We need the magnetic body of a round lifting electromagnet, 3,000 a year. Datum: centre of the working face; depths run back from it.

- A ring coil surrounds the centre pole. Its bobbin has a 42.4 mm bore, is 78 mm across, and rests on an insulating ring, 43 by 87 mm, whose underside is 28 mm deep. Cast resin fills the rest.
- The cable leaves radially, 23 mm deep, through a rubber grommet made for a 6.5 mm hole in a 6 mm wall. Its head seats 50 mm from the axis.
- Behind, a central M12 bolt enters 12 to 17 mm and clamps the body to a flat plate. Total height: 45 mm at most.

The body must pull 1,470 N on 12 mm steel plate, with 640 ampere-turns at worst and 0.1 mm of paint between. Expect knocks, scale and coolant.

Flux has to pass from pole to rim with little loss, so the body is one piece of S235, turned from bar with the groove milled. A joint would add a gap.

The bobbin allows a 42 mm pole. The film and the grommet's wall give a rim from 88 to 100 mm, 1.28 times the pole's section. The rated pull takes 1.61 mWb, which is 1.27 T in the pole beside the thread. A 12 mm back offers π × 42 × 12 = 1,583 mm² at the pole's root, so 1.02 T. Total height is 40 mm.

The tapping hole runs 24 mm deep, into the solid pole, for 18 mm of full thread. Fillets of 0.4 mm at the groove's floor stay clear of the film, which stands off 0.5 mm. The groove's mouth has a 0.3 mm chamfer to lead the coil in, and the cable hole is chamfered at both ends to spare cable and rubber. Both poles are ground in one plane, and zinc plating resists the coolant.

The part in build123d (millimetres):

```python
"""Pot. Back, rim and centre pole in one piece of low-carbon steel, polished and bright zinc plated.

The origin is the middle of the back, z toward the poles, x along the lead hole; the brief's datum, the working face, is at z = 40.
"""

from math import radians, tan
from build123d import *

POT_D = 100
POT_H = 40
EDGE_CHAMFER = 0.7
POLE_D = 42
RIM_BORE = 88  # the rim's section is 1.28 times the pole's
BACK_T = 12
GROOVE_CHAMFER = 0.3  # lead-in for the coil
GROOVE_FILLET = 0.4
THREAD_D = 12  # ISO 261 M12 x 1.75; the installer's bolt goes in 12 to 17 deep, with thread locker
THREAD_MOUTH_D = 13
TAP_DRILL_D = 10.2
THREAD_DEPTH = 21  # 18 of full thread and the tap's lead
TAP_DRILL_DEPTH = 24
DRILL_POINT = 140
LEAD_HOLE_D = 6.5
LEAD_HOLE_Z = 17
LEAD_CHAMFER = 0.5  # at both ends of the hole, so that lead and grommet meet no raw edge
POT_R = POT_D / 2
WALL_T = POT_R - RIM_BORE / 2
LEAD_EXIT = Location((POT_R, 0, LEAD_HOLE_Z), (0, 90, 0))
ON_BASE = (Align.CENTER, Align.CENTER, Align.MIN)


def circles_at(builder, z, *diameters):
    """The round edges at that height with those diameters."""
    level = builder.edges().filter_by(GeomType.CIRCLE).filter_by_position(Axis.Z, z, z)
    return [e for e in level if any(abs(2 * e.radius - d) < 0.01 for d in diameters)]


def lead_hole():
    """The room of the lead hole, with a chamfer at each end that runs out past the round wall; z = 0 is the wall's outside."""
    radius, mouth = LEAD_HOLE_D / 2, LEAD_HOLE_D / 2 + 2 * LEAD_CHAMFER
    with BuildPart() as room:
        with BuildSketch(Plane.XZ):
            Polygon((0, LEAD_CHAMFER), (0, -WALL_T - LEAD_CHAMFER), (mouth, -WALL_T - LEAD_CHAMFER), (radius, LEAD_CHAMFER - WALL_T),
                    (radius, -LEAD_CHAMFER), (mouth, LEAD_CHAMFER), align=None)
        revolve(axis=Axis.Z)
    return room.part


with BuildPart() as pot:
    Cylinder(POT_R, POT_H, align=ON_BASE)
    chamfer(pot.edges().filter_by(GeomType.CIRCLE), EDGE_CHAMFER)
    # Coil groove
    with BuildSketch(Plane.XY.offset(BACK_T)):
        Circle(RIM_BORE / 2)
        Circle(POLE_D / 2, mode=Mode.SUBTRACT)
    extrude(amount=POT_H - BACK_T, mode=Mode.SUBTRACT)
    chamfer(circles_at(pot, POT_H, POLE_D, RIM_BORE), GROOVE_CHAMFER)
    fillet(circles_at(pot, BACK_T, POLE_D, RIM_BORE), GROOVE_FILLET)
    # Blind mounting thread
    with Locations(Rot(180, 0, 0)):
        CounterSinkHole(THREAD_D / 2, THREAD_MOUTH_D / 2, THREAD_DEPTH, counter_sink_angle=90)
        Hole(TAP_DRILL_D / 2, TAP_DRILL_DEPTH)
    with Locations((0, 0, TAP_DRILL_DEPTH)):
        Cone(TAP_DRILL_D / 2, 0, TAP_DRILL_D / 2 / tan(radians(DRILL_POINT / 2)), align=ON_BASE, mode=Mode.SUBTRACT)
    # Lead hole
    with Locations(LEAD_EXIT):
        add(lead_hole(), mode=Mode.SUBTRACT)

result = pot.part
```
